- Passes a wing spar's load to the sleeve that plugs the wing onto a drone.
- It stands 280 mm from the wing's root. Datum: chord line, 112 mm behind the leading edge; y aft, z up.
- Skins: 1 mm, chord 310 mm, outside 24.5 mm above and 14.9 below the chord line at most.
- Spar: 20 mm tube at y = 18, z = 3.5. This rib locates it.
- Sleeve: 28 mm tube at y = -25, z = 5.9. It must slide here, since the skins move with heat.
- 5 mm lengthwise webs at y = -48, -4, 40, 84 and 143.5, dropped in from above and lapping 8 mm.
- A 3 mm strip behind the leading edge; two leads, 2.5 and 2 mm thick, side by side at y = 98.
- Wing lift 220 N at 445 mm from the root.
- 300 a year.

With the spar held at the root and here, the rib passes on 220 × 445/280 = 350 N. That force crosses 43 mm from spar to sleeve, through the section where a web's slot leaves about 29 mm of height. There it bends a 3 mm plate to about 350 × 21/426 = 17 MPa. Phenolic laminate carries that with ease and bears well round the tubes, where only about 3 mm of rib remains above the sleeve.

The outline follows the inside of both skins, less a thin bond line. The spar's hole is 20.1 mm, a fit for bonding. The sleeve's is 28.3 mm, so that it slides.

Five slots of 5.1 mm, open at the top and 8 mm deep, take the webs. The nose is slotted for the edge strip, and the hole at y = 98 passes both leads. The 7 mm hole at y = 135.5 serves a lead only in ribs further out, and stays empty here. All of it is one flat profile, routed with a 2 mm carbide cutter under extraction, for a laser chars phenolic and drives harmful fumes out of it. The two inner corners of the strip's slot are then filed square; the webs are of foam and give at the round corners of theirs.

The model, in FreeCAD:

```python
"""Sleeve rib. It hands the spar's load over to the joiner's sleeve.

Drawn flat about the brief's datum: x here is the brief's y (aft), y is its z (up), and z points outboard.
"""

import math
import FreeCAD as App
import Part
from FreeCAD import Vector

WING_Z = 307  # chord plane of the body and the wing roots
BOOM_X = 615
PANEL_X = 648
DIHEDRAL = 3.7
TRAILING_Y = 198
SEAM = 0.09  # each half shell stands this far off the parting plane, for the glue
GLUE = 0.08  # bond line round ribs and frames
FIT = 0.1  # play of slots and bonded bores
PLATE_SLIP = 0.3  # play of a tube that slides in a small or phenolic rib
PLY = 3  # ribs, frames and floors
RIM_W, WING_RIM_Z = 9, 0.35  # a strip behind each leading edge lines up both rims and carries their bead of adhesive
SPAR_Y = -25
SPAR_Z = 5.5
SLEEVE_D = 28
JOINER_BEND = 26
PANEL = 1044
WING_WALL = 1.0
WING_ROOT, WING_TIP = (-142, 28, 17), (-32, 15, 9)  # leading edge, height, depth
WING_SPAR_D, WING_SPAR_Y, WING_SPAR_Z = 20, 18, 3.5
WEBS = dict(nose=-48, front=-4, middle=40, rear=84, tail=143.5)  # y
WEB_T, WEB_LAP = 5, 8
AILERON_Z = 1.3
WING_LEAD = (98, 1.5)  # y and z of the leads in the inner ribs
FLAP_CHORD = 45
CHANNEL = 17.5
CHANNEL_D = 7
WING_HINGE_Y = TRAILING_Y - FLAP_CHORD
WING = App.Placement(Vector(PANEL_X, 0, WING_Z), App.Rotation(Vector(0, 1, 0), -DIHEDRAL))


def steps(start, end, count):
    return [start + (end - start) * k / count for k in range(count + 1)]


def halving(test, low=0.0, high=1.0):
    """Where test turns false between low and high."""
    for _ in range(26):
        low, high = ((low + high) / 2, high) if test((low + high) / 2) else (low, (low + high) / 2)
    return low


def wing_row(x):
    return [a + (b - a) * x / PANEL for a, b in zip(WING_ROOT, WING_TIP)]


def wing_top(x):
    return wing_row(x)[0] + WING_WALL, TRAILING_Y - 2 * WING_WALL, wing_row(x)[1] - WING_WALL, 1 / 3


def wing_belly(x):
    return wing_row(x)[0] + WING_WALL, TRAILING_Y - 2 * WING_WALL, wing_row(x)[2] - WING_WALL, 1 / 3


def skin_point(shape, x, t, out=0.0):
    """y and z in the section at x, from leading edge (t = 0) to trailing edge (t = 1), out from the shape along its normal."""
    def on(x, t):
        front, back, high, crest = shape(x)
        lean = 1.5 - 0.5 / crest
        stretch = (1 - lean) / (1 - lean * t * t)
        return front + (back - front) * t * t, 2.6 * high * t * math.sqrt(stretch) * (1 - t * t * stretch)

    (y, z), a, b, c, d = on(x, t), on(x, t - 0.001), on(x, t + 0.001), on(x - 0.5, t), on(x + 0.5, t)
    length = math.dist(a, b)
    ny, nz = (a[1] - b[1]) / length, (b[0] - a[0]) / length
    reach = out * math.hypot(1, (d[0] - c[0]) * ny + (d[1] - c[1]) * nz)
    return y + ny * reach, z + nz * reach


def skin_z(shape, x, y, out=0.0):
    return skin_point(shape, x, halving(lambda t: skin_point(shape, x, t, out)[0] < y), out)[1]


def skin_curve(shape, x, out, way=1, end=1.0):
    points = [skin_point(shape, x, end * s * (1.7 - 0.7 * s), out) for s in steps(0, 1, 14)]
    curve = Part.BSplineCurve()
    curve.interpolate(Points=[Vector(y, way * z, 0) for y, z in points], Parameters=steps(0, 1, 14))
    return curve


def inner_aerofoil(top, belly, x, gap=GLUE, blunt=1.0):
    """The room between two skins, cut off where it gets too thin at the trailing edge."""
    end = halving(lambda t: skin_point(belly, x, t, -gap)[1] > blunt, 0.6)
    upper, lower = skin_curve(top, x, -gap, 1, end), skin_curve(belly, x, -gap, -1, end)
    tail = Part.LineSegment(upper.EndPoint, lower.EndPoint)
    return Part.Wire([upper.toShape(), tail.toShape(), lower.toShape()])


def rib_outline(top, belly, x):
    """A rib whose middle is at x, drawn flat: its outboard face is the smaller one."""
    return Part.Face(inner_aerofoil(top, belly, x + PLY / 2, GLUE - SEAM / 2))


def plate(face, thick=PLY):
    upper = face.extrude(Vector(0, 0, thick / 2))
    lower = face.extrude(Vector(0, 0, -thick / 2))
    return upper.fuse(lower).removeSplitter()


def rim_edges(top, belly, x, up=0):
    """Where the strip behind a leading edge starts and ends, at x; up is its height over the chord."""
    def nose(shape, x, z):
        t = halving(lambda t: skin_point(shape, x, t, -GLUE)[1] < z - SEAM, 0, 0.3)
        return skin_point(shape, x, t, -GLUE)[0]

    def front(x):
        return max(nose(top, x, PLY / 2 + up), nose(belly, x, PLY / 2 - up))

    return front(x), front(x) + RIM_W * math.hypot(1, front(x + 0.5) - front(x - 0.5))


def rim_slot(top, belly, x, up=0):
    end = rim_edges(top, belly, x + PLY / 2, up)[1] + FIT
    return Part.makeBox(100, PLY + FIT, 2 * PLY, Vector(end - 100, up - (PLY + FIT) / 2, -PLY))


def joiner_z(frame, z):
    """The height, in the wing's frame, of a joiner that lies at z in the body."""
    return frame.inverse().multVec(Vector(BOOM_X + JOINER_BEND, 0, WING_Z + z)).z


def round_hole(y, z, diameter):
    return Part.makeCylinder(diameter / 2, 2 * PLY, Vector(y, z, -PLY))


def lead_slot(y, z, length, width):
    a, r = (length - width) / 2, width / 2
    p1, p2 = Vector(y - a, z - r, -PLY), Vector(y + a, z - r, -PLY)
    p3, p4 = Vector(y + a, z + r, -PLY), Vector(y - a, z + r, -PLY)
    wire = Part.Wire([
        Part.LineSegment(p1, p2).toShape(),
        Part.Arc(p2, Vector(y + a + r, z, -PLY), p3).toShape(),
        Part.LineSegment(p3, p4).toShape(),
        Part.Arc(p4, Vector(y - a - r, z, -PLY), p1).toShape(),
    ])
    return Part.Face(wire).extrude(Vector(0, 0, 2 * PLY))


def web_slot(x, y):
    bottom = skin_z(wing_top, x, y) - WEB_LAP - FIT / 2
    return Part.makeBox(WEB_T + FIT, 100, 2 * PLY, Vector(y - (WEB_T + FIT) / 2, bottom, -PLY))


x = 280
rib = plate(rib_outline(wing_top, wing_belly, x))
cuts = [
    rim_slot(wing_top, wing_belly, x, WING_RIM_Z),
    round_hole(WING_HINGE_Y - CHANNEL, AILERON_Z, CHANNEL_D),
    round_hole(WING_SPAR_Y, WING_SPAR_Z, WING_SPAR_D + FIT),
    round_hole(SPAR_Y, joiner_z(WING, SPAR_Z), SLEEVE_D + PLATE_SLIP),
    lead_slot(*WING_LEAD, 11, 9),
]
cuts += [web_slot(x, y) for y in WEBS.values()]

result = rib.cut(cuts)
Part.show(result)
```
